A free-standing patient-lifting frame has a mast of two parallel stiles at its front. This part is the lowest length of a stile. Heights are from the top of the foot plate.

- Stands upright on a steel foot plate that is 60 mm deep front to back.
- Meets the next length, a steel tube 60 mm deep and 30 mm wide outside, which leans back 10.3° from vertical. The front edges meet at 739 mm.
- A cross rung joins the two stiles at 550 mm; their inner faces are 160 mm apart.
- Carries 540 N downward and, as a safe allowance, 430 N m of fore-and-aft bending.
- The load can hang behind the frame's rear feet, so each part must add at least 3 kg of counterweight.
- Indoor clinic floor, knocked by shoes and wheelchairs.
- 120 a year.

The neighbours are steel and the joints carry bending, so I weld a sawn length of S235 tube, 60 x 30 mm, with its 60 mm side front to back. The upper end is mitred at 5.14°, half the lean, so both tubes show the same cut face and the weld runs round an even joint. The front edge is 739 mm long and the rear edge 5.4 mm shorter.

The wall is 4 mm. Bending gives 430 N m / 8.8 cm³ = 49 MPa, so strength alone would allow less. Weight decides: this length weighs 3.7 kg, while a 2 mm wall would give 1.9 kg and miss the counterweight. The tube has no holes. Foot plate, rung and next length are all welded on, and the frame is powder coated afterwards.

The part in build123d (millimetres):

```python
"""Mast lower."""

from dataclasses import dataclass, replace
from math import radians, tan
from build123d import *

Z = Vector(0, 0, 1)
PITCH = {3: 0.5, 4: 0.7, 5: 0.8, 6: 1.0, 8: 1.25, 10: 1.5, 12: 1.75}  # ISO 261, coarse


@dataclass(frozen=True)
class Section:
    """Stock along z: "box", "rect", "tube" or "round"; w lies along x, h along y."""

    kind: str
    w: float
    h: float = 0
    wall: float = 0
    r: float = 0

    def turned(self):
        return replace(self, w=self.h, h=self.w)


@dataclass(frozen=True)
class Cut:
    """A sawn length along z, with its mitres, its holes and the plane at which it stands."""

    section: Section
    length: float
    start: float = 0
    end: float = 0
    holes: tuple = ()
    plane: Plane = None

    def drilled(self, holes):
        """The same length with holes that are given where it stands."""
        local = self.plane.to_local_coords
        return replace(self, holes=tuple(replace(h, at=local(Vector(h.at)), along=local(Vector(h.at) + h.along) - local(Vector(h.at))) for h in holes))


def mitred(outline, section, plane):
    """The tubes of a frame that turns right at each corner of its outside edge."""
    legs = [Vector(b) - Vector(a) for a, b in zip(outline, outline[1:])]
    turns = [0, *(a.get_angle(b) / 2 for a, b in zip(legs, legs[1:])), 0]
    cuts = []
    for corner, leg, first, last in zip(outline, legs, turns, turns[1:]):
        ahead = leg.normalized()
        out = Z.cross(ahead)
        lost = [section.w / 2 * tan(radians(half)) for half in (first, last)]
        start = Vector(corner) - out * section.w / 2 + ahead * lost[0]
        stands = Plane(plane.location * Plane(start, x_dir=out, z_dir=ahead).location)
        cuts.append(Cut(section, leg.length - sum(lost), -first, last, plane=stands))
    return cuts


TUBE_W, TUBE_H = 60, 30
FRAME_TUBE = Section("box", TUBE_W, TUBE_H, 4, 5)
FLANGE_T = 6
FLOOR_Z = 25
FLOOR_TOP = FLOOR_Z + TUBE_H
STILE_Z = FLOOR_TOP + FLANGE_T
GANTRY_HEIGHT = 2400
MAST_HALF = 110
MAST_Y = MAST_HALF - TUBE_H / 2
MAST_KNEES = ((0, 800), (235, 2095), (680, GANTRY_HEIGHT))
SPLICE_X = 855
MAST = mitred([(0, STILE_Z), *MAST_KNEES, (SPLICE_X, GANTRY_HEIGHT)], FRAME_TUBE, Plane.XZ.offset(-MAST_Y))
ON_BASE = (Align.CENTER, Align.CENTER, Align.MIN)


def drill(holes):
    """Drilled and tapped holes, each with its drill's point."""
    for hole in holes:
        core = hole.d - PITCH[hole.d] if hole.thread else hole.d
        with Locations(Plane(hole.at, z_dir=-Vector(hole.along))):
            Hole(core / 2, hole.depth)
            if hole.thread:
                Hole(hole.d / 2, hole.thread)
        with Locations(Plane(Vector(hole.at) + Vector(hole.along) * hole.depth, z_dir=hole.along)):
            Cone(core / 2, 0, core / 2 / tan(radians(59)), align=ON_BASE, mode=Mode.SUBTRACT)


def stock_sketch(section):
    with BuildSketch() as sketch:
        for inset, mode in ((0, Mode.ADD), (section.wall, Mode.SUBTRACT))[: 2 if section.wall else 1]:
            w, h, r = section.w - 2 * inset, section.h - 2 * inset, section.r - inset
            if section.kind in ("tube", "round"):
                Circle(w / 2, mode=mode)
            elif r > 0:
                RectangleRounded(w, h, r, mode=mode)
            else:
                Rectangle(w, h, mode=mode)
    return sketch.sketch


cut = MAST[0]

spare = cut.section.w
with BuildPart() as piece:
    extrude(Pos(0, 0, -spare) * stock_sketch(cut.section), cut.length + 2 * spare)
    for z, mitre, keep in ((0, cut.start, Keep.TOP), (cut.length, cut.end, Keep.BOTTOM)):
        split(bisect_by=Plane((0, 0, z), z_dir=(-tan(radians(mitre)), 0, 1)), keep=keep)
    drill(cut.holes)

result = piece.part
```
